- Housing and backbone of a robot's sweeping head.
- Datum: the axis of the roller brush, 70 diameter and 230 long, 35 above the floor. Its rear side rises, carrying litter up to 10 high over the top and forward.
- A collecting box ahead has a mouth 230 wide, from 17 to 41 above the axis. Its soft seal ends 42 ahead of the axis; the housing stops 1 short of it, since the box slides out sideways.
- A rubber flap, 230 wide and 27 high, is glued to the housing's rear face, 44.5 behind the axis. It hangs to the floor and turns the litter up.
- Plates at both ends, 121 from the middle, carry the roller. One stays on. The other must come off by hand and return to the same place.
- The head hangs from a level face 46 above the axis: lift bridge at 27 either side, guide rods at 41 either side, a spring's peg in the middle.
- Roller torque: 2 N m at stall.
- Grit, damp. 1,500 a year.

Everything this hood does is the same along its length, so I extrude it in 6063 and saw it to 242 mm. Folded sheet would need blocks added for the end screws.

Above the axis the rear wall curves round the bristles at 41 mm radius, 6 mm clear of them, and leads the litter over the top. The front is open to the box, and litter comes in there under the roller. The rear wall ends 14 mm above the floor; the flap, glued to its lowest 13 mm, closes the rest.

The roof is 5 mm thick, with a flat for the bridge, the rods and a tapped M5 hole for the peg. The section thickens at three places for end holes. At the fixed end all three are tapped M4. At the other, one is tapped for a thumb screw and two are reamed for 4 mm dowel pins, which bring the plate back to its place. The plate's holes are 4.5 mm, so it returns to within 0.5 mm; the bristles clear the wall by 2.5 mm at the narrowest. Anodising resists the damp.

The model, in FreeCAD:

```python
"""Sweep hood."""

import math
import FreeCAD as App
import Part
from FreeCAD import Vector

PLATE_Z, PLATE_T = 159, 4
PLATE_TOP = PLATE_Z + PLATE_T
MODULE_TOP = 81
MOP_TOP = 23
BRIDGE_SCREW = 27
MOP_ACTUATOR = (55, 66, (-5, 30))
LIFTS = {"sweep": (-40, 41, MODULE_TOP, PLATE_TOP), "mop": (85, 135, MOP_TOP, PLATE_Z - MOP_ACTUATOR[0]), "scrub": (177, 62, MODULE_TOP, PLATE_TOP), "squeegee": (261, 105, MODULE_TOP, PLATE_TOP)}
ROLLER_D = 70
ROLLER_LENGTH = {"sweep": 230, "scrub": 400}
ROLLER_Z = ROLLER_D / 2
HOOD_LENGTH = {name: length + 12 for name, length in ROLLER_LENGTH.items()}
WRAP = 41
HOOD_BACK = [(-36, 50), (-27, 50), (-23, 46), (28, 46), (44.5, 29.5)]
HOOD_WRAP = [*[(round(WRAP * math.cos(a), 2), round(WRAP * math.sin(a), 2)) for a in map(math.radians, range(0, 71, 10))], (7, WRAP)]
HOODS = {"sweep": [(-WRAP, WRAP), (-WRAP, 45), *HOOD_BACK, (44.5, -21), (35.8, -14), (36.2, -10), *HOOD_WRAP],  # the litter rises behind the roller and leaves by the open front
         # the scrubbing roller turns the other way: the water meets the closed front and runs back under the bristles
         "scrub": [(-41.5, -23.5), (-41.5, 44.5), *HOOD_BACK, (41.5, 23), (34, 23), *HOOD_WRAP[4:], (-33, WRAP), (-39, 34), (-39, -8), (-32, -17), (-32, -23.5)]}
HOOD_PORTS = {name: [(-31.5, 45.5), (33, 34), low] for name, low in (("sweep", (40, -12.5)), ("scrub", (-36.3, -19)))}  # the removable end plate has a thumb screw in the first, and pins in the others
X = Vector(1, 0, 0)
Z = Vector(0, 0, 1)
SIDES = (-1, 1)


def rod(d, at, way, length):
    """A cylinder from a point along a way."""
    return Part.makeCylinder(d / 2, length, Vector(*at), way)


def holes(shape, d, places, way, length):
    return shape.cut([rod(d, at, way, length) for at in places])


def outline(x, corners):
    """A face at x through corners (y, z)."""
    points = [Vector(x, y, z) for y, z in corners]
    return Part.Face(Part.makePolygon(points + points[:1]))


name = "sweep"

half, top = HOOD_LENGTH[name] / 2, MODULE_TOP - ROLLER_Z
profile = outline(-half, HOODS[name]).extrude(X * (2 * half))
for s in SIDES:
    profile = holes(profile, 4, [(s * half, y, z) for y, z in HOOD_PORTS[name]], X * -s, 12)
    profile = holes(profile, 3.3, [(s * half, y, z) for y, z in HOOD_PORTS[name][:3 if s < 0 else 1]], X * -s, 15)
    profile = holes(profile, 4.5, [(s * BRIDGE_SCREW, 0, top)], Z * -1, 6)
    profile = holes(profile, 5.5, [(s * LIFTS[name][1], 0, top)], Z * -1, 6)
profile = holes(profile, 5, [(0, 0, top)], Z * -1, 6)

result = profile
Part.show(result)
```
